In a toy robot's nose this part keeps infrared light from leaking between emitters and receivers, and carries the front attachments. From the centre of the sensor board's face, emitters stand at x = ±10 mm and receivers at ±18 mm, all 5 mm cases 8.6 mm tall, with a 6 mm microphone in the middle and two 2.6 mm screws from behind at (±14, 6.5); the body halves close from the sides round a 46 by 19 mm front, with notches for 10 by 1.6 mm tongues, centred 2 mm above the middle, 1.5 to 3.1 mm ahead of the board and ending at x = ±26.65 mm. A bar is screwed on in front at (±14, -6.5), its plane 10.5 mm ahead of the board, and the pen holder's 3 mm trunnions lie 1.6 mm beyond that at y = -6.5, between x = 7 and 9.9 mm on each side, and must be kept from lifting when a pen is pulled up with 10 N; 100,000 a year.

Stray light would blind the receivers, so each emitter needs walls of its own. Four ribs, 1 mm thick, run from the front wall down onto the board at x = ±5 and ±14 mm. Because they stand on the board, no gap is left under them. The box's outer walls stand on it too, and so run 1.5 mm further back than the ears: if they ended level with the ears, light could pass out under them and round the ribs' ends to the receivers. Each lamp and receiver looks out through a 5.5 mm hole, and the microphone through a 5 mm one.

It is an open box in dark grey ABS, injection moulded and parted at its ears. How opaque the grey is to infrared has to be tested.

The ears slide into the body's notches as the halves close, so the part needs no screws to the body. They sit 2 mm above the middle, and it goes in only one way up.

Four bosses take the board's screws from behind and the bar's from the front. Two small lips, 1.2 mm thick, stand over the trunnions. At 5 N each, 1.6 mm up, they see 8 / 0.67 = 12 MPa.

The model, in FreeCAD:

```python
"""Sensor baffle. Its outer walls and the walls between emitters and receivers stand on the board."""

import math
import FreeCAD as App
import Part
from FreeCAD import Vector

WALL = 1.5
DRAFT = 1.0
LEAST_DRAFT = 0.6
CORNER = 0.7
ROOT = 0.45
PILOT_D = 2.1
BOSS_D = 5.2
BAFFLE_W = 46
BAFFLE_H = 19
BAFFLE_L = 10.5
BAFFLE_EAR = (1.5, 3.1)
BAFFLE_EAR_X, BAFFLE_EAR_Y, BAFFLE_EAR_H = 26.5, 2, 10  # the ears stand high, so that it goes in one way up only
EMITTER_X = 10
RECEIVER_X = 18
SENSOR_SCREWS, MAGNET_SCREWS = [(-14, 6.5), (14, 6.5)], [(-14, -6.5), (14, -6.5)]
TRUNNION_Y = -6.5
TRUNNION_SEAT = 3.2
TRUNNION_X = 9.9
HOOK_X = (7, 11.4)
UP = Vector(0, 0, 1)


def outline(w, h, r, z, at=(0, 0)):
    """A rectangle at height z, centred, with its corners rounded if r is not 0."""
    x, y = w / 2 - r, h / 2 - r
    corners = [Vector(at[0] + i * x, at[1] + j * y, z) for i, j in ((1, 1), (-1, 1), (-1, -1), (1, -1))]
    if not r:
        return Part.makePolygon(corners + corners[:1])
    arcs = [Part.makeCircle(r, c, UP, 90 * i, 90 * i + 90) for i, c in enumerate(corners)]
    edges = []
    for arc, after in zip(arcs, arcs[1:] + arcs[:1]):
        edges += [arc, Part.makeLine(arc.Vertexes[-1].Point, after.Vertexes[0].Point)]
    return Part.Wire(edges)


def drafted(w, h, r, a, b, at=(0, 0), draft=LEAST_DRAFT):
    """A block from height a to b, narrowing on the way."""
    inset = abs(b - a) * math.tan(math.radians(draft))
    far = outline(w - 2 * inset, h - 2 * inset, r - inset if r else 0, b, at)
    return Part.makeLoft([outline(w, h, r, a, at), far], True, True)


def peg(d, a, b, at=(0, 0), draft=DRAFT):
    """A round boss or hole, d across at height a and narrowing toward b."""
    tip = d / 2 - abs(b - a) * math.tan(math.radians(draft))
    return Part.makeCone(d / 2, tip, abs(b - a), Vector(at[0], at[1], a), Vector(0, 0, math.copysign(1, b - a)))


def pilot_hole(a, b, at=(0, 0), lead=0.3):
    """For a thread-forming screw: PILOT_D across half way down, with a lead-in at its mouth."""
    taper = (b - a) * math.tan(math.radians(LEAST_DRAFT))
    end = (PILOT_D - taper) / 2
    mouth = end + taper
    return [
        Part.makeCone(mouth + 2 * lead, mouth, 2 * lead, Vector(at[0], at[1], a - lead)),
        Part.makeCone(mouth, end, b - a - lead, Vector(at[0], at[1], a + lead)),
    ]


foot, roof, lip = 0, BAFFLE_L - WALL, TRUNNION_Y + TRUNNION_SEAT / 2
ear = [(BAFFLE_EAR_X, BAFFLE_EAR[0]), (BAFFLE_EAR_X, BAFFLE_EAR[1] - 0.5), (BAFFLE_EAR_X - 1, BAFFLE_EAR[1])]

upper = drafted(BAFFLE_W, BAFFLE_H, 1.6, BAFFLE_EAR[0], BAFFLE_L)
upper = upper.makeFillet(0.8, [e for e in upper.Edges if e.CenterOfMass.z > BAFFLE_L - 0.01])
lower = drafted(BAFFLE_W, BAFFLE_H, 1.6, BAFFLE_EAR[0], foot)  # from the parting at the ears down to the board, so that no light passes under
points = [Vector(x, BAFFLE_EAR_Y + BAFFLE_EAR_H / 2, z) for x, z in ear + [(-x, z) for x, z in ear[::-1]]]
ears = Part.Face(Part.makePolygon(points + points[:1])).extrude(Vector(0, -BAFFLE_EAR_H, 0))
baffle = upper.multiFuse([lower, ears]).removeSplitter()
baffle = baffle.cut(drafted(BAFFLE_W - 2.8, BAFFLE_H - 2.8, CORNER, foot - 0.1, roof))

inner = []
for side in (-1, 1):
    for x in (EMITTER_X / 2, (EMITTER_X + RECEIVER_X) / 2):
        inner.append(drafted(1, BAFFLE_H - 1.8, 0, 0, roof + 0.2, (side * x, 0), -LEAST_DRAFT))
for at in SENSOR_SCREWS + MAGNET_SCREWS:
    boss = peg(BOSS_D - 0.2, 0, roof + 0.2, at, -LEAST_DRAFT)
    inner.append(boss.rotated(Vector(at[0], at[1], 0), UP, 90))  # the seam lies buried in a wall
baffle = baffle.multiFuse(inner).removeSplitter()

# the inside corners: all round the roof, and upright where walls and bosses meet
roots = []
for edge in baffle.Edges:
    middle = edge.CenterOfMass
    if abs(middle.z - roof) < 0.01 or (abs(middle.x) < 20 and abs(middle.z - roof / 2) < 0.5):
        roots.append(edge)
baffle = baffle.makeFillet(ROOT, roots)

holes, hooks = [], []
for side in (-1, 1):
    for x in (EMITTER_X, RECEIVER_X):
        holes.append(peg(5.5, roof - 1, BAFFLE_L + 1, (side * x, 0)))
    x0, x1 = HOOK_X[0], TRUNNION_X - 0.1
    hooks.append(drafted(x1 - x0, 1.2, 0, BAFFLE_L, BAFFLE_L + TRUNNION_SEAT - 0.3, (side * (x0 + x1) / 2, lip + 0.6)))  # over a trunnion of the pen holder
holes.append(peg(5, roof - 1, BAFFLE_L + 1))  # for the microphone
for at in SENSOR_SCREWS:
    holes += pilot_hole(0, roof, at)
for at in MAGNET_SCREWS:
    holes.append(peg(PILOT_D + 0.1, BAFFLE_L, WALL, at, LEAST_DRAFT))
    holes.append(peg(PILOT_D + 0.7, BAFFLE_L, BAFFLE_L - 0.5, at, 40))
for hole in holes:
    baffle = baffle.cut(hole)
baffle = baffle.multiFuse(hooks)

result = baffle
Part.show(result)
```
